On the front of a toy's reading head, this cover shields a small camera from fingers while it looks down at a board. From the centre of a 17.7 mm hole in the 1.6 mm front wall, y up and z outward from the wall's face, the line of sight starts at y = 0.5, z = 1.27 mm and runs forward and down, 30° from plumb; along it the 6.5 mm square camera fills -1.2 to 2.1 mm, its lens opening lies at 2.7 mm, a 7 mm window 0.8 mm thick starts at 3.5 mm, and markers 41° off the line must stay in view. A 1.2 mm plate lies 2.8 mm behind the face, with 1.7 mm holes on a 10 mm radius at 55, 125 and 270°, and screw bosses leave 9 mm to each side; 20,000 a year.

The camera is tilted inside, so a sphere of 7.8 mm radius covers it with the least bulk, and its 1.4 mm wall of tough PC stands up to poking. It stands 8.2 mm out of the face.

A 4.6 mm aperture lies 4.8 mm along the line of sight, 2.1 mm ahead of the lens opening. It clears about 48°, against the 41° needed, and the funnel in front opens at 50° so that it doesn't cut the view again. Behind the aperture, a flat seat takes the window.

Tabs 14 mm wide and 1.2 mm thick fill the space between wall and plate, so the dome can't be pulled out. Three 1.5 mm pegs pass through the plate and are heat staked behind it. Their uneven angles let the dome fit one way only, which keeps the aperture on the line of sight.

In the mould, a slide that draws downward forms funnel and aperture.

CAD program (FreeCAD, mm):

```python
"""Dome. Its three pegs leave the mould straight, and are heat staked behind the carrier's plate."""

import math
import FreeCAD as App
import Part
from FreeCAD import Vector

DOME_R = 7.8
DOME_OUT = 0.4  # the sphere's centre stands this far off the face
DOME_FOOT_D = 17.4
DOME_LAND = 0.15
FLARE_ANGLE = 12  # where the flared foot meets the sphere
LOOK_ANGLE = 30  # optical axis from plumb
LOOK_SHIFT = 1  # it passes this far in front of the sphere's centre
APERTURE_D = 4.6
APERTURE_S = 4.8  # places named _S lie along the optical axis
FUNNEL_ANGLE = 50
FUNNEL_END_S = 8.3
SHELL_WALL = 1.6
DOME_WALL = 1.4
DOME_MOUTH_D = 14.6
DOME_BACK = 2.8  # back of the dome's tabs, behind the head's face
TAB_W, TAB_R = 14, 11.9
PEG_D, EYE_PEG_R, STAKE_D, STAKE_H = 1.5, 10, 3, 0.6
EYE_PEG_ANGLES = (55, 125, 270)  # uneven, so that the dome fits one way only
WINDOW_T = 0.8
WINDOW_S = 3.5
CARRIER_T = 1.2
LOOK = Vector(0, -math.cos(math.radians(LOOK_ANGLE)), math.sin(math.radians(LOOK_ANGLE)))
OPTIC = Vector(0, 0, DOME_OUT) + LOOK.cross(Vector(1, 0, 0)) * LOOK_SHIFT


def eye_pegs():
    return [(EYE_PEG_R * math.cos(math.radians(a)), EYE_PEG_R * math.sin(math.radians(a))) for a in EYE_PEG_ANGLES]


def on_sphere(radius, angle):
    """The point of the dome's profile at this angle above the sphere's centre."""
    a = math.radians(angle)
    return Vector(radius * math.cos(a), 0, DOME_OUT + radius * math.sin(a))


def revolved(edges):
    return Part.Face(Part.Wire(edges)).revolve(Vector(0, 0, 0), Vector(0, 0, 1), 360)


def funnel():
    """The cone in front of the aperture, and the aperture, whose land stands plumb."""
    mouth = APERTURE_D / 2 + (FUNNEL_END_S - APERTURE_S) * math.tan(math.radians(FUNNEL_ANGLE))
    base = OPTIC + LOOK * APERTURE_S
    aperture = Part.Face(Part.Wire([Part.makeCircle(APERTURE_D / 2, base, LOOK)]))
    land = aperture.extrude(Vector(0, (APERTURE_S - WINDOW_S - WINDOW_T) / -LOOK.y, 0))
    cone = Part.makeCone(APERTURE_D / 2, mouth, FUNNEL_END_S - APERTURE_S, base, LOOK)
    return cone.fuse(land)


def dome_room():
    """The hollow of the dome; its flat floor is the window's seat."""
    inside = DOME_R - DOME_WALL
    side = Vector(inside, 0, DOME_OUT)
    top = Vector(0, 0, DOME_OUT + inside)
    arc = Part.Arc(side, on_sphere(inside, 45), top).toShape()
    lines = Part.makePolygon([top, Vector(0, 0, -DOME_BACK), Vector(DOME_MOUTH_D / 2, 0, -DOME_BACK), side])
    room = revolved([arc, lines])
    beyond = Part.makeCylinder(2 * DOME_FOOT_D, DOME_FOOT_D, OPTIC + LOOK * (WINDOW_S + WINDOW_T), LOOK)
    return room.cut(beyond)


staked = True

# tabs on the shell's inner wall
tab_t = DOME_BACK - SHELL_WALL
tabs = Part.makeCylinder(TAB_R, tab_t, Vector(0, 0, -DOME_BACK)).common(
    Part.makeBox(TAB_W, 4 * TAB_R, tab_t, Vector(-TAB_W / 2, -2 * TAB_R, -DOME_BACK))
)

top = Vector(0, 0, DOME_OUT + DOME_R)
start = on_sphere(DOME_R, FLARE_ANGLE)
foot = Vector(DOME_FOOT_D / 2, 0, DOME_LAND)
crown = Part.Arc(start, on_sphere(DOME_R, (FLARE_ANGLE + 90) / 2), top).toShape()

# the flare is tangent to the crown, with its centre outside the dome
outward = (start - Vector(0, 0, DOME_OUT)) * (1 / DOME_R)
chord = foot - start
flare_r = chord.dot(chord) / (2 * chord.dot(outward))
flare_centre = start + outward * flare_r
to_middle = (start + foot) * 0.5 - flare_centre
flare = Part.Arc(start, flare_centre + to_middle * (flare_r / to_middle.Length), foot).toShape()

lines = Part.makePolygon([foot, Vector(DOME_FOOT_D / 2, 0, -DOME_BACK), Vector(0, 0, -DOME_BACK), top])
dome = revolved([crown, flare, lines]).fuse(tabs).removeSplitter()
dome = dome.cut(dome_room())
dome = dome.cut(funnel())

pegs = []
for x, y in eye_pegs():
    back = Vector(x, y, -DOME_BACK)
    down = Vector(0, 0, -1)
    if staked:
        pegs.append(Part.makeCylinder(PEG_D / 2, CARRIER_T, back, down))
        pegs.append(
            Part.makeCone(STAKE_D / 2, STAKE_D / 2 - STAKE_H / 2, STAKE_H, back + down * CARRIER_T, down)
        )
    else:
        length = CARRIER_T + STAKE_H * ((STAKE_D - STAKE_H / 2) / PEG_D) ** 2
        pegs.append(Part.makeCylinder(PEG_D / 2, length, back, down))

result = dome.multiFuse(pegs).removeSplitter()
Part.show(result)
```
